The setting spring on top of an aspirator's vacuum regulator needs a cover that keeps dirt and fingers away from it. The space inside must stay at room pressure, as the diaphragm below measures the bottle's vacuum against it. In each stroke the diaphragm shifts about 470 mm³ of air.

The cover stands on a flat round plate, 32.4 mm across, whose top is the datum. A union nut holds both down. The nut is 33.3 mm inside, and its lip leaves a hole of 29.6 mm, through which the cover must pass.

Inside, on the same axis, are a spring plate 17 mm across and a stem whose end reaches 26.8 mm above the datum. Neither may touch the cover.

There is no pressure on it, only the nut's clamping, an occasional knock and a cloth with ethanol. 3,000 a year are needed.

This is a plain dome with a flange, injection moulded in PP-GF30 in a two-plate mould.

The dome is 29 mm across at its foot, so it passes the nut's hole with 0.3 mm all round. The flange is 32.4 mm across and 2.5 mm thick, and the nut's lip grips 1.4 mm of its edge. The walls are 2 mm throughout and lean by 1° for release. The top's edge is rounded by 4 mm outside and 2 mm inside, which keeps the wall even round the corner.

The dome is 30 mm high, so its ceiling at 28 mm clears the stem by 1.2 mm. At its narrowest it is 24 mm inside, 3.5 mm clear of the spring plate all round.

A 2 mm hole in the top lets air in and out. Without it, each stroke would add 470 mm³ to at most 13,100 mm³ of trapped air. The pressure there would fall by 35 mbar or more, and the regulator's setting would shift with it.

The model, in build123d:

```python
"""Spring cap."""

from math import radians, tan
from build123d import *

DRAFT = 1                                                   # degrees, on moulded walls
LEAN = tan(radians(DRAFT))
UNION_FLANGE = 32.4
GUIDE_T = 2.5
DOME_D, DOME_H, DOME_WALL = 29, 30, 2


def turned(*points, mode=Mode.ADD):
    """Revolves the outline (radius, height) about Z; a third number rounds that corner."""
    with BuildSketch(Plane.XZ) as outline:
        Polygon(*[p[:2] for p in points], align=None)
        for p in points:
            if len(p) > 2:
                fillet(outline.vertices().sort_by_distance((p[0], p[1], 0))[0], p[2])
    return revolve(outline.sketch, Axis.Z, mode=mode)


with BuildPart() as cap:
    r, top = DOME_D / 2, DOME_D / 2 - LEAN * DOME_H
    turned((r - DOME_WALL, 0), (UNION_FLANGE / 2, 0), (UNION_FLANGE / 2 - 0.05, GUIDE_T), (r, GUIDE_T), (top, DOME_H, 4), (0, DOME_H),
           (0, DOME_H - DOME_WALL), (top - DOME_WALL, DOME_H - DOME_WALL, 2))
    with Locations((0, 0, DOME_H)):                     # vent
        Hole(1, DOME_WALL)

result = cap.part
```
